A camera hangs from an upright that slides along a level box tube for balancing, and this part closes the tube's free end so that the upright cannot come off. The tube is 35 × 25 mm outside and 29 × 19 mm inside, with inner corners of 2 mm radius. The upright's opening is 35.1 × 25.1 mm; on the face toward this part, a channel for the leads cuts away the middle 26 mm of its lower edge. If the clamp is left loose and the tube slopes by 25 degrees, 6 kg of camera and upright lean on the part with about 25 N. Only 300 are needed a year, for use outdoors.

At 300 a year and with a load of 25 N, a mould would not pay for so small a part. It is sintered from PA12 powder, which needs no tool.

The head is a plate of 37 × 27 mm, 2.5 mm thick. It stands 1 mm over the tube on every side, so the upright's opening catches on it at the top, on both sides and at the two lower corners. Its corners are rounded by 5.5 mm.

The stem goes 7 mm into the tube. At 28.5 × 18.5 mm it leaves 0.25 mm on each side, which takes up the tube's tolerance and gives the adhesive room. It is hollow, with a 1.5 mm wall.

The part in CadQuery (millimetres):

```python
"""Pan arm plug. Its lip keeps the upright on the arm while it is slid for balance."""

import cadquery as cq

BOND_GAP = 0.5
PAN_ARM = (35, 25, 3)
PAN_ARM_R = 5.5

w, h, wall = PAN_ARM
plug = cq.Workplane("XY").rect(w + 2, h + 2).extrude(2.5).edges("|Z").fillet(PAN_ARM_R)

lip = (
    cq.Workplane("XY")
    .rect(w - 2 * wall - BOND_GAP, h - 2 * wall - BOND_GAP)
    .extrude(-7)
    .edges("|Z")
    .fillet(2)
)
bore = (
    cq.Workplane("XY")
    .rect(w - 2 * wall - 3.5, h - 2 * wall - 3.5)
    .extrude(-7)
    .edges("|Z")
    .fillet(1)
)

result = plug.union(lip.cut(bore))
```
